Warm exhaust leaves our fan duct through louvres in a removable rear panel. The joint between duct and panel has to seal each time the panel is screwed on, without anyone reaching inside. The duct's mouth is flat and stops 7 mm short of the panel's inner wall, which is slightly curved.

From the centre of the mouth, the side walls lie between 74 and 79 mm out, the roof between 62 and 65 mm up, and the floor's edge between 63 and 67 mm down. The louvres in the panel reach 69 mm to each side, 53 mm up and 44 mm down, and must stay clear. Air flow is up to 2 m³/min. One per machine, 2,000 a year.

A soft frame glued to the panel closes the joint by itself whenever the panel goes on. I cut it from foam sheet on a steel-rule die.

The sheet is 10 mm thick for a 7 mm gap, so the mouth sinks in by 3 mm, and a little more at the sides, where the curved panel comes closer. That takes up the curve and the tolerances of panel and duct.

The frame measures 168 x 138 mm outside and 142 x 112 mm inside, a band 13 mm wide. The opening clears the louvres by 2 mm at the sides and 3 mm at the top. The duct's edges land within the band all round. The tightest place is the floor's edge, which still has 2 mm of foam outside it, so the mouth can't slip past the frame.

The part in CadQuery (millimetres):

```python
"""Duct seal."""

import cadquery as cq

MOUTH_HALF = (84, 69)
MOUTH_SEAL = 10
MOUTH_FRAME = (2 * MOUTH_HALF[0], 2 * MOUTH_HALF[1])
MOUTH_OPENING = (MOUTH_FRAME[0] - 2 * 13, MOUTH_FRAME[1] - 2 * 13)

opening = (
    cq.Workplane("XY")
    .rect(*MOUTH_OPENING)
    .extrude(MOUTH_SEAL)
    .edges("|Z")
    .fillet(0.5)
)

seal = (
    cq.Workplane("XY")
    .rect(*MOUTH_FRAME)
    .extrude(MOUTH_SEAL)
    .edges("|Z")
    .fillet(3)
    .cut(opening)
)

result = seal
```
